- Fills the notch round the bin's release button on a robot vacuum, so that the top looks closed.
- Datum: button axis at the bin lid's top face; y rearward; mm. The body's centre lies 122 ahead.
- Fixed to the bin lid by 2.2 screws from below at (±17.5,15).
- The notch in the fixed housing is 32 wide at its front edge, y −19.5, widens 15.5° per side and has front corners of radius 9. The piece slides out rearward with the bin, which has 0.3 of play upward.
- Top: to follow a surface at z 10 at y −19, falling 2.5° rearward. Near the rear the body's top drops 1 in 2 from there to z 8 at radius 138.5, and is level to radius 140. Then comes the body's chamfer, which passes radius 145, z 5.5 and ends at radius 150, z 2.3.
- Button: 30 across. It tilts 4.5° on a lever 12 wide that enters from the front and pivots at y −53, z −1.45. The lever's top must stop at z 2.6; a spring lifts it there with about 3 N.
- 100,000 a year.

Outside, this piece has to continue the surfaces round it, so the choices are inside. I mould it in PC-ABS as a shell 1.8 mm thick, open below, with its top 0.1 mm under the slope, the step and the chamfer it continues. At the rear chamfer it is 2.2 to 2.6 mm thick, and the collar thins to 1.2 mm at its lower edge.

Between slope and chamfer the top follows the body's step: it drops 1 in 2 to z 7.9 at radius 138.5 and is level to radius 140. If it ran straight on, it would stand up to 0.4 mm proud of the body there. The inside is lowered to suit, as the wall under the step would otherwise thin to 1.5 mm. When the bin lifts by its 0.3 mm of play, the top stands 0.2 mm proud.

The button's hole is 30.7 mm at z 10 and widens downward by 4.5 degrees, the angle of the swing. A straight hole would need a wider gap at the top to let the button tilt.

A collar hangs down round the hole and ends at z 2.6. There it meets the lever and becomes its upper stop, with no separate part. A slot 12.8 mm wide through the front lets the lever in. Two bosses at the rear take the screws, hidden from above.

The part in CadQuery (millimetres):

```python
"""Button surround. The origin is the body's centre at floor level, z up; the brief's datum lies at (0, 122, 67)."""

import math
import cadquery as cq

DRAFT, SLIGHT = 1, 0.6  # degrees on walls, and on ribs and seats
PILOT_S = 1.7
BOSS_S = 4.8
LEAD_IN = 0.3
SIDES = 1, -1
SHOULDER_R, SHOULDER_Z = 150, 69.3  # foot of the broad chamfer
DECK_R, DECK = 145, 72.5
LID_R, LID_Z, HEIGHT = 140, 75, 85
STEP_R = 138.5  # from here to LID_R the body's top is level
NOTCH_Y, NOTCH_HALF, NOTCH_ANGLE, NOTCH_FILLET = 103, 15.5, 15.5, 9
DIP_Z = 77
DIP_TILT = 2.5
BUTTON_Y, BUTTON_D = 122, 30
BUTTON_SWING = 4.5
BUTTON_SEAT = 69.6
BIN_LID_TOP = 67
CATCH_W = 12
SURROUND_SCREWS = [(s * 17.5, 137) for s in SIDES]


def lean(height, angle=DRAFT):
    return abs(height) * math.tan(math.radians(angle))


def block(x0, x1, y0, y1, z0, z1):
    return cq.Workplane("XY").box(x1 - x0, y1 - y0, z1 - z0, centered=False).translate((x0, y0, z0))


def post(x, y, z0, z1, d, angle=DRAFT):
    """Round, d across at z0, narrowing toward z1."""
    cone = cq.Solid.makeCone(d / 2, d / 2 - lean(z1 - z0, angle), abs(z1 - z0), cq.Vector(x, y, z0), cq.Vector(0, 0, z1 - z0))
    return cq.Workplane(obj=cone)


def turned(*profile, at=(0, 0)):
    """A profile of (r, z) turned about an upright axis."""
    return cq.Workplane("XZ", origin=(*at, 0)).polyline(profile).close().revolve(360, (0, 0, 0), (0, 1, 0))


def bore(x, y, mouth, end, d, angle=0, lead_in=LEAD_IN):
    """A hole with a lead-in chamfer at its mouth."""
    way = math.copysign(lead_in, end - mouth)
    return turned((0, mouth), (d / 2 + lead_in, mouth), (d / 2, mouth + way), (d / 2 - lean(end - mouth, angle), end), (0, end), at=(x, y))


def pilot(x, y, mouth, end, d):
    """The cored hole for a tapping screw."""
    return bore(x, y, mouth, end, d + 0.05, SLIGHT)


def notch_outline(grow=0):
    """The tapered notch round the release button; it widens to the rear, so that the bin slides out."""
    front = NOTCH_Y - grow
    half = lambda y: NOTCH_HALF + grow / math.cos(math.radians(NOTCH_ANGLE)) + (y - NOTCH_Y) * math.tan(math.radians(NOTCH_ANGLE))
    points = [(-half(front), front), (half(front), front), (half(170), 170), (-half(170), 170)]
    return cq.Sketch().polygon(points + points[:1]).vertices("<Y").fillet(NOTCH_FILLET + grow).reset()


def notch(grow=0):
    """The outline drawn up from the bin's lid, narrowing by the draft."""
    return cq.Workplane("XY", origin=(0, 0, BIN_LID_TOP)).placeSketch(notch_outline(grow)).extrude(HEIGHT - BIN_LID_TOP, taper=DRAFT)


def shoulder(drop=0):
    """The body's broad chamfer, the level step above it, and the rise from there to the slope."""
    rise = (LID_Z - DECK) / (DECK_R - LID_R)  # 1 in 2, below the step and above it
    return turned((0, 60), (SHOULDER_R - drop, 60), (SHOULDER_R - drop, SHOULDER_Z - drop / 2), (DECK_R, DECK - drop), (LID_R, LID_Z - drop), (STEP_R, LID_Z - drop), (STEP_R - 40, LID_Z + 40 * rise - drop), (0, LID_Z + 40 * rise - drop))


def under_dip(depth):
    """All that lies so deep below the floor of the dip in the body's top; it falls a little toward the rear."""
    return block(-60, 60, 80, 180, -30, 0).rotate((0, NOTCH_Y, 0), (1, NOTCH_Y, 0), -DIP_TILT).translate((0, 0, DIP_Z - depth))


room = (
    notch(-1.8)
    .intersect(under_dip(1.9))
    .intersect(turned((0, 60), (SHOULDER_R - 2, 60), (SHOULDER_R - 2.3, SHOULDER_Z - 1.2), (LID_R - 10, LID_Z + 2.2), (0, LID_Z + 2.2)))  # leaves the full wall under the step
    .cut(post(0, BUTTON_Y, HEIGHT, BUTTON_SEAT, BUTTON_D + 4.8))
)
for x, y in SURROUND_SCREWS:
    room = room.cut(post(x, y, HEIGHT, BIN_LID_TOP, BOSS_S + 0.5))

surround = (
    notch()
    .intersect(under_dip(0.1))
    .intersect(shoulder(0.1))
    .cut(room)
    .cut(post(0, BUTTON_Y, DIP_Z, BIN_LID_TOP, BUTTON_D + 0.7, -BUTTON_SWING))  # wider below, where the button swings
    .cut(block(-CATCH_W / 2 - 0.4, CATCH_W / 2 + 0.4, NOTCH_Y - 1, NOTCH_Y + 5, BIN_LID_TOP, BUTTON_SEAT))
)
for x, y in SURROUND_SCREWS:
    surround = surround.cut(pilot(x, y, BIN_LID_TOP, BIN_LID_TOP + 5.5, PILOT_S))

result = surround
```
